A wheel is needed that runs over an obstacle: in this servo its pin stands on a hood 8.0 mm across, topped by a 3.2 mm post. With heights from the top of the gear wheel below, the hood ends at 1.9 mm and the post at 4.15 mm; an 11-tooth, module 0.3 steel pinion (shift +0.45), 11.05 mm from the pin, drives the wheel at 11:62 with teeth from 0 to 2.3 mm; on that same axis an 11.6 mm pinion begins at 2.35 mm, and an 18.5 mm wheel at 6.5 mm. The drive, 0.31 N m at stall, leaves through a knurled steel hub 3.08 mm across, which starts just above the post. All of them float by up to 0.2 mm along their pins; 50,000 a year, greased, about 400 rpm.

The teeth must lie low, beside the hood, while the hub can only start above the post. So the wheel is a bell: a toothed rim at the bottom, a tube over the hood, and a crown that takes the hub.

The rim has 62 teeth, is 1.5 mm thick and fits under the 11.6 mm pinion. The tube is 10 mm outside, which passes that pinion's tips by 0.25 mm, and 8.5 mm inside, which clears the hood by a similar gap. The crown is 1.7 mm thick, with a 3.0 mm bore for the knurl to cut into.

At stall the teeth carry 0.31 N m / 9.3 mm = 33 N, roughly 270 MPa at the root, just within brass. Their flanks will bed in under repeated stalls.

Brass also turns easily. Hollow, bore and rim are cut in one chucking, so the rim runs true to the bore; then the wheel is hobbed.

The model, in build123d:

```python
"""Second wheel. A bell that clears the hood.

Its rim stands on z = 0, which is 0.4 mm above the top of the gear wheel below. Names ending in _Z are heights in the whole servo.
"""

import math
from build123d import *

LEAD_IN = 0.3
PRESSURE_ANGLE = 20
SECOND_WHEEL = dict(module=0.3, teeth=62, shift=-0.1, topping=0.0, backlash=0.03)


def tip_radius(gear):
    return gear["module"] * (gear["teeth"] / 2 + 1 + gear["shift"] - gear["topping"])


def root_radius(gear):
    return gear["module"] * (gear["teeth"] / 2 - 1.25 + gear["shift"])


DECK_Z = 19.4
END_PLAY = 0.2
WHEEL_CLEARANCE = 0.2
THRUST_GAP = 0.05
GEAR_GAP = END_PLAY + WHEEL_CLEARANCE
FIRST_FACE = 1.0
SECOND_FACE = 1.5
OUTPUT_FACE = 4.0
OUTPUT_WHEEL_Z = 22.65
FIRST_WHEEL_Z = DECK_Z + WHEEL_CLEARANCE + THRUST_GAP
SECOND_WHEEL_Z = FIRST_WHEEL_Z + FIRST_FACE + GEAR_GAP
THIRD_WHEEL_Z = OUTPUT_WHEEL_Z + OUTPUT_FACE + GEAR_GAP + 2 * THRUST_GAP
BORE_CHAMFER = 0.15
SECOND_HUB = 3.0
BELL_OUTSIDE, BELL_INSIDE, BELL_CROWN = 10.0, 8.5, 1.7
BELL_TOP_Z = THIRD_WHEEL_Z - GEAR_GAP - THRUST_GAP
BELL_HEIGHT = BELL_TOP_Z - SECOND_WHEEL_Z
UP = (Align.CENTER, Align.CENTER, Align.MIN)


def gear_outline(gear):
    """Involute spur teeth, one of them centred on +x."""
    module, teeth = gear["module"], gear["teeth"]
    pressure = math.radians(PRESSURE_ANGLE)
    pitch, root, tip = module * teeth / 2, root_radius(gear), tip_radius(gear)
    base = pitch * math.cos(pressure)
    thickness = module * (math.pi / 2 + 2 * gear["shift"] * math.tan(pressure)) - gear["backlash"]

    def point(radius, side, turn=0.0):
        roll = math.acos(min(base / radius, 1))
        angle = turn + side * (thickness / (2 * pitch) + math.tan(pressure) - pressure - math.tan(roll) + roll)
        return radius * math.cos(angle), radius * math.sin(angle)

    start = max(base, root)
    with BuildLine() as tooth:
        for side in (-1, 1):
            Spline([point(start + (tip - start) * (k / 5) ** 1.5, side) for k in range(6)])
            if root < base:
                Line(point(root, side), point(base, side))
        RadiusArc(point(tip, -1), point(tip, 1), -tip)
        RadiusArc(point(root, 1), point(root, -1, 2 * math.pi / teeth), -root)
    with BuildSketch() as outline:
        make_face([edge.rotate(Axis.Z, 360 * k / teeth) for k in range(teeth) for edge in tooth.edges()])
    return outline.sketch


def half_section(points):
    """The section of a turned piece, from its (radius, z) corners."""
    with BuildSketch(Plane.XZ) as section:
        with BuildLine():
            Polyline(points, close=True)
        make_face()
    return section.sketch


def chamfered_bore(diameter, z0, z1, lead=BORE_CHAMFER):
    """A bore with a lead-in at each mouth."""
    radius = diameter / 2
    with BuildPart() as bore:
        revolve(half_section([(0, z0), (radius + lead, z0), (radius, z0 + lead), (radius, z1 - lead), (radius + lead, z1), (0, z1)]), Axis.Z)
    return bore.part


with BuildPart() as part:
    extrude(gear_outline(SECOND_WHEEL), SECOND_FACE)
    Cylinder(BELL_OUTSIDE / 2, BELL_HEIGHT, align=UP)
    chamfer(part.edges().group_by(Axis.Z)[-1], LEAD_IN)
    Cylinder(BELL_INSIDE / 2, BELL_HEIGHT - BELL_CROWN, align=UP, mode=Mode.SUBTRACT)
    add(chamfered_bore(SECOND_HUB, BELL_HEIGHT - BELL_CROWN, BELL_HEIGHT), mode=Mode.SUBTRACT)

result = part.part
```
